Ten times a year a robot hand needs the shell that closes its palm on the little finger's side. Coordinates in mm: x from the wrist to the fingers, y towards the thumb, z out of the back. The frame's underside lies at z = -19, with M2 threads at (41.5, -15) and (56, -17). The neighbouring cover is 1.8 mm thick, with its outside at z = 12 along most of the back. The two meet at y = -8 underneath; on the back the seam runs from (0, -12) to (38, -17) and leaves through (53, -21). The neighbour has no support of its own along this seam, and people press there when they lift the hand. Circuit boards below the back reach z = 2.7, and the motor terminals that stand through them z = 2.9. The little finger's knuckle is at (77, -32), turned 8° outwards, and its crank, up to 17 mm wide, moves as far as 31 mm behind it.

Two screws hold a shell that also has to carry its neighbour's edge, so stiffness across the back decides the shape. A rib 3 mm wide runs across under the back, from y = -34 to -4. Its foot is at z = 3.8, which clears the boards by 1.1 mm and their terminals by 0.9 mm.

Past the seam the rib goes on under the other cover, with its top at z = 9.4. That is about 0.8 mm below the neighbour's inner face, so a thumb that presses on the seam meets a stop early. Above the rib a tab reaches 4 mm into the neighbour and locates the two along the hand.

The wall is 1.8 mm, to match. Both bosses are 7 mm across, with 1.3 mm left under the screw heads, and a notch in the front edge clears the crank.

It is sintered in PA12: a rib that overhangs the shell's own edge is no trouble there, and ten a year don't pay for a mould.

The part in CadQuery (millimetres):

```python
"""Little side cover."""

from math import cos, radians, sin
import cadquery as cq

KNUCKLES = {"index": (89, 31, -9, 7), "middle": (91, 10, -8, 2), "ring": (86, -11, -8, -3), "little": (77, -32, -9, -8)}  # x, y, z, fan
FRAME_BOTTOM = -19
SCREW_FLOOR = 1.3
PALM_WALL = 1.8
SEAM_Y = -17
UNDER_SEAM_Y = -8
SEAM_GAP = 0.3
PALM_ROWS = [(4, -27, 23, -29, 11, 4, 4, 0), (15, -33, 28, -35, 12, 4, 4.5, 11), (26, -36, 33, -36, 12, 4, 5, 7), (37, -39.5, 37, -35, 12, 4, 4.5, 2), (48, -41.5, 39, -27.5, 12, 4, 5.5, 1),
             (59, -43, 41, -24, 11, 4, 7.5, 1), (70, -44, 42, -23.5, 10, 4.5, 8.5, 1), (81, -44, 42, -23.5, 8, 4.5, 8.5, 1), (92, -44, 42, -23.5, 6, 4.5, 8.5, 1)]
COVER_SCREWS = [(41.5, -15), (56, -17)]  # under the palm
NOTCHES = {"index": 32, "middle": 30.3, "ring": 30.3, "little": 32}  # how far behind its knuckle each ends
BACK_RIB, BACK_RIB_FOOT, BACK_RIB_TOP = (41.5, 44.5, -34, -4), 3.8, 9.4


def polar(radius, angle, centre=(0, 0)):
    return centre[0] + radius * cos(radians(angle)), centre[1] + radius * sin(radians(angle))


def window(u0, u1, v0, v1, z0, z1):
    """A block between two corners."""
    return cq.Workplane(origin=(u0, v0, z0)).box(u1 - u0, v1 - v0, z1 - z0, centered=False)


def oval(x, y0, y1, z0, z1, fullness, under=0, swell=0):
    """A section between an ellipse (fullness 2) and a rounded square (6), swelling towards +y at its underside."""
    points = []
    for turn in range(-90, 270, 15):
        c, s = polar(1, turn)
        n = under if under and s < 0 else fullness
        u, v = polar((abs(c) ** n + abs(s) ** n) ** (-1 / n), turn)
        points.append(((y0 + y1 + (y1 - y0) * u) / 2 + swell * (1 + u) ** 2 * (1 - v) / 8, (z0 + z1 + (z1 - z0) * v) / 2))
    section = cq.Workplane("YZ", origin=(x, 0, 0))
    return section.spline(points, periodic=True, parameters=list(range(len(points) + 1)), makeWire=True).val()


def skin(rows, wall=0):
    """Lofts rows along x; with a wall, the room inside them."""
    padded = [[2 * a - b for a, b in zip(rows[0], rows[1])], *rows, [2 * a - b for a, b in zip(rows[-1], rows[-2])]]
    halfway = [[(9 * (b + c) - a - d) / 16 for a, b, c, d in zip(*padded[k:k + 4])] for k in range(len(rows) - 1)]
    rows = [r for pair in zip(rows, halfway) for r in pair] + [rows[-1]]
    sections = [oval(x, y0 + wall, y1 - wall, z0 + wall, z1 - wall, *form) for x, y0, y1, z0, z1, *form in rows]
    return cq.Workplane(obj=cq.Solid.makeLoft(sections))


def knuckle_point(name, x, y):
    """A point of the palm's plan, given along and across a finger from its knuckle."""
    u, v, _, fan = KNUCKLES[name]
    return polar(y, fan + 90, polar(x, fan, (u, v)))


PALM_ROOM = [(PALM_ROWS[0][0] - 0.5, *PALM_ROWS[0][1:]), *PALM_ROWS[1:]]

# the palm's shell, cut off before the knuckles
edge = [knuckle_point(name, x, y) for name, x, y in (("little", -16, -20), ("little", -10, 6), ("ring", -9, 0), ("middle", -9, 0), ("index", -11, 0), ("index", -15, 20))]
shell = (
    skin(PALM_ROWS)
    .cut(skin(PALM_ROOM, PALM_WALL))
    .cut(cq.Workplane(origin=(0, 0, -40)).polyline([*edge, (100, 55), (100, -55)]).close().extrude(60))
)

# notches round the cranks
teeth = [knuckle_point(name, x, y) for name in reversed(list(KNUCKLES)) for x, y in ((3.4 - NOTCHES[name], -8.9), (-NOTCHES[name], -4.2), (-NOTCHES[name], 4.2), (3.4 - NOTCHES[name], 8.9))]
notches = (
    cq.Workplane(origin=(0, 0, -8))
    .polyline([knuckle_point("little", 30, -12), *teeth, knuckle_point("index", 30, 12)])
    .close()
    .extrude(28)
)
shell = shell.cut(notches)

# opening for the thumb
thumb = cq.Sketch().polygon([(13.5, -50), (13.5, -29), (21, -31), (35, -18), (50, -14), (66, -12), (70, -24), (70, -50), (13.5, -50)])
for x, z, radius in ((21, -31, 2), (35, -18, 6), (50, -14, 10), (66, -12, 3)):
    thumb = thumb.vertices(cq.selectors.NearestToPointSelector((x, z, 0))).fillet(radius).reset()
shell = shell.cut(cq.Workplane("XZ", origin=(0, 60, 0)).placeSketch(thumb).extrude(71))
shell = shell.cut(window(13.5, 45, -11, 31, -50, -26).edges("|Z").fillet(2))

# screw bosses
under_palm = cq.Workplane(origin=(0, 0, -40)).pushPoints(COVER_SCREWS)
bosses = under_palm.circle(7 / 2).extrude(FRAME_BOTTOM + 40, combine=False).intersect(skin(PALM_ROWS, PALM_WALL / 3))
under_palm = cq.Workplane(origin=(0, 0, -40)).pushPoints(COVER_SCREWS)
shanks = under_palm.circle(2.4 / 2).extrude(FRAME_BOTTOM + 40, combine=False)
under_palm = cq.Workplane(origin=(0, 0, -40)).pushPoints(COVER_SCREWS)
heads = under_palm.circle(4.4 / 2).extrude(FRAME_BOTTOM - SCREW_FLOOR + 40, combine=False)
whole = shell.union(bosses).cut(shanks).cut(heads)

# the seam runs along the back between the ring and little fingers, with one tab
seam = [(0, SEAM_Y + 5), (38, SEAM_Y), (41, SEAM_Y + 4), (47, SEAM_Y + 4), (50, SEAM_Y - 1), (53, SEAM_Y - 4), (100, SEAM_Y - 9)]
back = (
    cq.Workplane(origin=(0, 0, -5))
    .polyline([*[(x, y - SEAM_GAP / 2) for x, y in seam], (100, -60), (0, -60)])
    .close()
    .extrude(25)
)
under = window(0, 100, -60, UNDER_SEAM_Y - SEAM_GAP / 2, -50, -5)
half = whole.intersect(back.union(under))

# stiffens the back, and reaches under the seam to carry the other cover's edge
rib = (
    window(*BACK_RIB, BACK_RIB_FOOT, 20)
    .intersect(skin(PALM_ROWS, PALM_WALL / 3))
    .cut(window(0, 100, SEAM_Y - 2, 0, BACK_RIB_TOP, 20))
)

result = half.union(rib)
```
